Each of the two centring adjusters on a sealed rifle optic needs a fixed nut and seal housing, so 3,000 are needed a year. Heights count outward from the flat seat on the aluminium housing, which has a 10 × 0.75 threaded hole 7 mm deep in a 16.2 mm recess. The adjusting screw has a 6 × 0.5 thread from -5.0 to -0.7 at mid-travel. Above that it has a 6.7 mm land, with an O-ring of 5 mm bore and 1 mm cord in a 5.2 mm groove centred at 1.9. The screw moves 0.5 mm each way and must be stopped at both ends: inward by the floor of its knob, which is at 4.5 at mid-travel inside a 12.4 mm recess, and outward by a clip at -5.9. Thrust is about 23 N. It is used in rain and must hold nitrogen in.

Both stops act on this part, so its ends follow from them: 4.5 - 0.5 = 4.0 mm above the seat and 5.9 - 0.5 = 5.4 mm below it.

Brass C360 takes the fine internal thread cleanly and does not rust. The bush is turned in one piece and nickel plated. The coat is only 3 µm, so it hardly changes the threads.

- The 12 mm flange seats on the housing and passes inside the knob with 0.2 mm all round.
- The upper bore is 6.8 mm, which leaves the 1 mm cord 0.8 mm of gland, a 20% squeeze. It opens to 7.6 mm at the top so that the ring enters uncut.
- A relief under the flange lets the outer thread run out, so the flange seats fully.
- The outer thread goes in with thread sealant. It keeps nitrogen from leaking round the bush, and keeps the bush from unscrewing when the screw is turned hard against its outward stop.
- Two spanner notches end 4.4 mm from the axis, 0.6 mm clear of the seal's lead-in.

CAD program (FreeCAD, mm):

```python
"""Turret bush."""

import FreeCAD as App
import Part
from FreeCAD import Vector

SPANNER_W, SPANNER_DEPTH = 1.6, 0.8  # spanner notches
SEAL_MOUTH = 0.8
SEAL_LEAD = 1
BUSH_D = 12
BUSH_H = 4
BUSH_BORE = 6.8
BUSH_THREAD_D, BUSH_THREAD_LO = 10, -5.4
BUSH_RELIEF_D, BUSH_RELIEF_LO = 8.8, -1.3
BUSH_NUT_D, BUSH_NUT_HI = 6, -0.2
BUSH_OUT = [
    (BUSH_THREAD_D - 1.1, BUSH_THREAD_LO),
    (BUSH_THREAD_D, BUSH_THREAD_LO + 0.55),
    (BUSH_THREAD_D, BUSH_RELIEF_LO),
    (BUSH_RELIEF_D, BUSH_RELIEF_LO),
    (BUSH_RELIEF_D, 0),
    (BUSH_D, 0),
    (BUSH_D, BUSH_H - 0.3),
    (BUSH_D - 0.6, BUSH_H),
]
BUSH_IN = [
    (BUSH_NUT_D, BUSH_THREAD_LO),
    (BUSH_NUT_D, BUSH_NUT_HI),
    (BUSH_BORE, BUSH_NUT_HI),
    (BUSH_BORE, BUSH_H - SEAL_LEAD),
    (BUSH_BORE + SEAL_MOUTH, BUSH_H),
]
BUSH_NOTCH_R = 4.4  # the spanner notches end clear of the seal's lead-in

points = [Vector(d / 2, 0, z) for d, z in BUSH_OUT + BUSH_IN[::-1]]
profile = Part.Face(Part.makePolygon(points + points[:1]))
bush = profile.revolve(Vector(0, 0, 0), Vector(0, 0, 1), 360)

r = SPANNER_W / 2
z = BUSH_H - SPANNER_DEPTH
a = Vector(BUSH_NOTCH_R + r, r, z)
b = Vector(BUSH_NOTCH_R + r, -r, z)
c = Vector(BUSH_NOTCH_R + 4, -r, z)
d = Vector(BUSH_NOTCH_R + 4, r, z)
outline = Part.Wire([
    Part.Arc(a, Vector(BUSH_NOTCH_R, 0, z), b).toShape(),
    Part.LineSegment(b, c).toShape(),
    Part.LineSegment(c, d).toShape(),
    Part.LineSegment(d, a).toShape(),
])
notch = Part.Face(outline).extrude(Vector(0, 0, SPANNER_DEPTH))
notches = [notch, notch.rotated(Vector(0, 0, 0), Vector(0, 0, 1), 180)]

result = bush.cut(notches)
Part.show(result)
```
